Two of these side walls a year close the middle bay of a rover's plate body and help to carry a deck load of 100 N. Take x along the wall and y up from the floor's top face. Cross walls 6.35 mm thick, centred at x = −210 and x = 73, butt against its ends and have M3 clearance holes at y = 49.2 and 81.2. The deck lies at y = 130.9 with M3 screws at x = −190, −137, −72, −8 and 45. The floor is 4.76 mm thick, has M3 screws at x = −185 and 50, and a notch centred at x = −68.5, 24.4 mm long and 6.55 mm deep, open at the floor's outer edge, which is flush with the wall's outer face. Just inside stands a circuit board, 248 mm long and 6 mm above the floor, whose plugs must be reached by hand from outside. The site is dry and dusty, and every gram counts.

Every joint of this wall is a screw into its edge, so the edge sets the thickness: in 6.35 mm plate an M3 thread keeps 1.7 mm of metal on either side. The material is 6061-T6, laser-cut, then drilled and tapped in the edges and anodised.

The wall is 276.65 mm long, exactly the gap between the cross walls, and 130.9 mm high. A tab 24 mm long and as deep as the floor is thick drops into the notch, places the wall lengthwise and keeps it from sliding inward before any screw goes in; outward, only the screws hold it.

The window, 200 × 92 mm, lets a hand reach the board's plugs and saves 0.31 kg. It leaves rails of 19 mm below and nearly 20 mm above, so the tapped holes end well short of it. Its corners are cut off by 8 mm to avoid sharp notches.

The part in CadQuery (millimetres):

```python
"""Main bay wall."""

import cadquery as cq

PLATE = 6.35  # deck, walls, links and wheel discs
FLOOR_T = 4.76
FLOOR_Z = 284  # underside of the body
DECK_Z = 426  # top of the deck
WALL_Z = FLOOR_Z + FLOOR_T
WALL_H = DECK_Z - PLATE - WALL_Z
FRONT_Y, STEP_Y = -210, 73  # middle planes of the cross walls
WINDOW_Z, WINDOW_CORNER = (308, 400), 8
CORNER_SCREW_Z = (338, 370)
TAB = 24
PITCH = {3: 0.5}


def tapped(body, plane, origin, points, m, thread):
    return (
        body.copyWorkplane(cq.Workplane(plane, origin=origin))
        .pushPoints(points)
        .cboreHole(m - PITCH[m], m, thread, depth=thread + 3 * PITCH[m])
    )


# x runs along the wall from its own origin, y up from the floor
x0, x1 = FRONT_Y + PLATE / 2, STEP_Y - PLATE / 2
window = (-158, 42)  # from, to
top = (-190, -137, -72, -8, 45)  # screws from the deck
bottom = (-185, 50)  # screws from the floor

mid = PLATE / 2
heights = [z - WALL_Z for z in CORNER_SCREW_Z]
a, b = window
y0, y1 = [z - WALL_Z for z in WINDOW_Z]

plate = cq.Workplane(origin=(x0, 0, 0)).box(x1 - x0, WALL_H, PLATE, centered=False)
tab = cq.Workplane(origin=((x0 + x1) / 2, -FLOOR_T, 0)).box(TAB, FLOOR_T, PLATE, centered=(True, False, False))
opening = (
    cq.Workplane(origin=(a, y0, 0))
    .box(b - a, y1 - y0, PLATE, centered=False)
    .edges("|Z")
    .chamfer(WINDOW_CORNER)
)
part = plate.union(tab).cut(opening)

part = tapped(part, "ZX", (0, WALL_H, mid), [(0, x) for x in top], 3, 7)
part = tapped(part, "XZ", (0, 0, mid), [(x, 0) for x in bottom], 3, 8.5)
part = tapped(part, "ZY", (x0, 0, mid), [(0, y) for y in heights], 3, 7)
part = tapped(part, "YZ", (x1, 0, mid), [(y, 0) for y in heights], 3, 7)

result = part
```
